A painted aluminium boom rail is open at its rear end, close to where staff handle the column, and this part closes it against dirt and fingers. The rail measures 66 mm wide by 70 mm high outside, with 3 mm corner radii. Inside lies a steel plate whose end is flush with the rail's end. It offers two M5 threads, 10 mm deep, 13.35 mm above the rail's underside and 15 mm to either side of the middle. No working load reaches the part, only knocks and daily wiping with disinfectant. It must come off with a hand tool. Yearly quantity: 150.

With no load to carry, a flat plate is enough. I cut it from 4.76 mm aluminium 6061 and paint it to match a painted rail. It is the rail's own metal, so the seam between the two makes no corrosion couple when disinfectant creeps in.

The outline repeats the rail's 66 by 70 mm with 3 mm corners, so no edge stands out to catch a sleeve or a cloth. Two 5.5 mm holes line up with the threads in the inner plate. An M5 x 12 button screw passes through the cap and still has about 7 mm in the thread. Both screws sit low, where the threads are; the plate is stiff enough to lie flat above them.

The model, in FreeCAD:

```python
"""Rear cap. x runs forward along the rail from the boom's swing axis, so the rail's rear end is at x = -85; z = 0 is the rail's underside."""

import FreeCAD as App
import Part
from FreeCAD import Vector

CLEAR = {3: 3.4, 4: 4.5, 5: 5.5, 6: 6.6, 8: 9, 10: 11}

RAIL_W = 66
RAIL_H = 70
RAIL_FROM = -85
RAIL_WALL = 7
PLATE_T = 12.7
REAR_CAP_T = 4.76
REAR_SCREWS = [(y, RAIL_WALL + PLATE_T / 2) for y in (15, -15)]


cap = Part.makeBox(
    REAR_CAP_T, RAIL_W, RAIL_H, Vector(RAIL_FROM - REAR_CAP_T, -RAIL_W / 2, 0)
)
edges_along_x = [e for e in cap.Edges if e.BoundBox.XLength > REAR_CAP_T / 2]
cap = cap.makeFillet(3, edges_along_x)

screw_holes = [
    Part.makeCylinder(
        CLEAR[5] / 2, REAR_CAP_T + 2, Vector(RAIL_FROM - REAR_CAP_T - 1, y, z), Vector(1, 0, 0)
    )
    for y, z in REAR_SCREWS
]

result = cap.cut(screw_holes)
Part.show(result)
```
